Four of these pans, side by side, form the slag floor in each of a cutting table's two bays: 800 pans a year. Hot slag falls on them and is raked toward hatches, so a scraper must run over the joints without catching. Someone clearing up may stand anywhere, 800 N.

From the pan's centre, with height 0 at the ledges' top:

- The pans repeat every 452 along the table.
- Ledges along both sides carry the pan's ends. They start at x ±854 and have M5 threads at x ±866, 150 to each side of the centre line.
- Panel flanges lie on the same ledges from x ±879 outward.
- Two joists cross beneath at x ±285, their tops 28.5 down. On each, under the pan's centre line, a 16 mm boss with an M5 thread rises to height 0. The bosses are welded on, so their positions vary a little.

A scraper needs a smooth top, so the long edges fold down, not up, and neighbouring pans meet at a rounded joint. The pan is 451 wide, 1 mm less than its pitch. The ledge holes give only 0.25 mm each way, so four pans of the full 452, each folded 0.5 mm too wide, wouldn't go onto their screws; at 451 such pans still have 0.5 mm between them. The pan is 1.5 mm HC340LA, laser-cut, folded and oiled.

The flanges are 30 mm deep and stand on the joists. They also make the thin sheet a beam: with the pan continuous over its joists, 800 N × 581 mm × 0.2 / 834 mm³ is about 110 MPa, to be confirmed by test. That holds while both flanges share the load. Beside a long edge one flange carries nearly all of it, with half the section: 800 N × 581 mm × 0.2 / 417 mm³ is about 220 MPa. DC01 may yield from 140 MPa, so a pan of that could stay bent there. HC340LA yields at 340 MPa or more. The sums leave out the sheet's own sag between the flanges, so the test must load mid-sheet as well as an edge.

The flanges are 1705 mm long and so hang between the ledges, with 1.5 mm to spare at each end. The flat face runs on to 1754 mm. Its ends rest 23 mm on each ledge and stop 2 mm before the panel flanges. These end strips are set in by 12 mm a side, so that the bends can run out freely.

Four 5.5 mm holes meet the ledges. The two over the bosses are 7 mm, to take up the spread of welding.

CAD program (OpenSCAD, mm):

```openscad
// Floor pan, drawn upside down: its top face lies on z = 0, which is 1.5 above the ledges' top, and z points down.
// Its flanges hang between the ledges, so that a scraper runs over the joints.

$fn = 96;

SKIN = 1.5;  // thickness of the HC340LA sheet, and inside radius of the bends
CLEAR_5 = 5.5;  // ISO 273 medium clearance hole
PAN_L = 1754;
PAN_W = 451;  // 1 less than the pans' pitch, for the spread of folding
PAN_FLANGE = 30;
PAN_FLANGE_L = 1705;
PAN_RELIEF = 12;
PAN_SCREW_X = 866;
PAN_SCREW_Y = 150;
PAN_FLANGE_R = 10;
JOIST_X = 285;
JOIST_SCREW_HOLE = 7;
eps = 0.1;

// Section of a square bend and its flange. The sharp outside corner is the origin; the sheet lies toward +x.
module fold_section(t, r, high) {
    intersection() {
        translate([r + t, r + t])
            difference() {
                circle(r + t);
                circle(r);
            }
        square(r + t);
    }
    translate([0, r + t])
        square([t, high - r - t]);
    // foot that laps into the sheet
    translate([r + t, 0])
        square(t);
}

// A square bend and its flange along x, centred, with the free corners of the flange rounded.
module fold(length, t, r, high, corner) {
    intersection() {
        rotate([90, 0, 90])
            linear_extrude(length + 2 * eps, center = true)
                fold_section(t, r, high);
        rotate([90, 0, 0])
            linear_extrude(4 * (r + t), center = true)
                translate([-length / 2, -2 * corner])
                    offset(r = corner)
                        offset(delta = -corner)
                            square([length, high + 2 * corner]);
    }
}

module hole(d) {
    translate([0, 0, -eps])
        cylinder(d = d, h = SKIN + 2 * eps);
}

difference() {
    union() {
        translate([-PAN_L / 2, -PAN_W / 2 + PAN_RELIEF, 0])
            cube([PAN_L, PAN_W - 2 * PAN_RELIEF, SKIN]);
        translate([-PAN_FLANGE_L / 2, -PAN_W / 2 + 2 * SKIN, 0])
            cube([PAN_FLANGE_L, PAN_W - 4 * SKIN, SKIN]);
        for (a = [0, 180])
            rotate([0, 0, a])
                translate([0, -PAN_W / 2, 0])
                    fold(PAN_FLANGE_L, SKIN, SKIN, PAN_FLANGE, PAN_FLANGE_R);
    }
    for (x = [-PAN_SCREW_X, PAN_SCREW_X], y = [-PAN_SCREW_Y, PAN_SCREW_Y])
        translate([x, y, 0])
            hole(CLEAR_5);
    for (x = [-JOIST_X, JOIST_X])
        translate([x, 0, 0])
            hole(JOIST_SCREW_HOLE);
}
```
